A stereo camera is held by a single screw, and on a shaking field robot it would slowly turn. This piece stands between camera and ledge and has to prevent that.

- The camera is 160 mm wide, 31 mm deep and 28 mm high, with a flat underside and its rear edges rounded to 4 mm. Its 1/4-20 thread, 8 mm deep, is in the middle. The lenses are 56 mm to each side.
- The ledge below is 46 mm wide and 3 mm thick, with a hole for the screw.
- The screw is 19 mm long under its head.
- The camera's underside must lie 10 mm above the ledge.
- It may turn by no more than 1°.
- Full sun, dry weather. Three a year.

Three small blocks a year with a shaped seat are quickest to print. ASA stands sunlight better than most printing plastics.

The block is 46 mm wide, like the ledge, and its seat is 10 mm high. With the 3 mm ledge that leaves 6 mm of the 19 mm screw in the camera's 8 mm thread: enough grip, and it does not bottom.

Two lips, 2 mm thick and 3 mm high, rise in front of and behind the camera and stop it from turning. The channel between them is 31.4 mm wide for a body of 31 mm. The rounded rear edge adds 0.1 mm at the lip's top, and over the lips' 46 mm length 0.5 mm of play allows about 0.7°. They end 23 mm from the middle, well short of the lenses. The 6.8 mm hole clears the screw, and the outer corners are rounded to 1 mm. It prints flat on its base without supports.

The part in FreeCAD (millimetres):

```python
"""Camera riser."""

import FreeCAD as App
import Part
from FreeCAD import Vector

STEREO = (160, 31, 28)
STEREO_Z = 586
LEDGE_W = 46
LEDGE_Z = 562
TRIPOD_HOLE = 6.8
RISER_LIP, RISER_PLAY = (2, 3), 0.4


def make_camera_riser():
    """Its lips lap the stereo camera's rim, and keep it from turning on its screw."""
    seat, room = STEREO_Z - STEREO[2] / 2 - LEDGE_Z, STEREO[1] + RISER_PLAY
    width, height = room + 2 * RISER_LIP[0], seat + RISER_LIP[1]
    riser = Part.makeBox(LEDGE_W, width, height, Vector(-LEDGE_W / 2, -width / 2, 0))
    riser = riser.makeFillet(1, [e for e in riser.Edges if e.BoundBox.ZLength > height / 2])
    riser = riser.cut(Part.makeCylinder(TRIPOD_HOLE / 2, height))
    return riser.cut(Part.makeBox(LEDGE_W, room, RISER_LIP[1], Vector(-LEDGE_W / 2, -room / 2, seat)))


result = make_camera_riser()
Part.show(result)
```
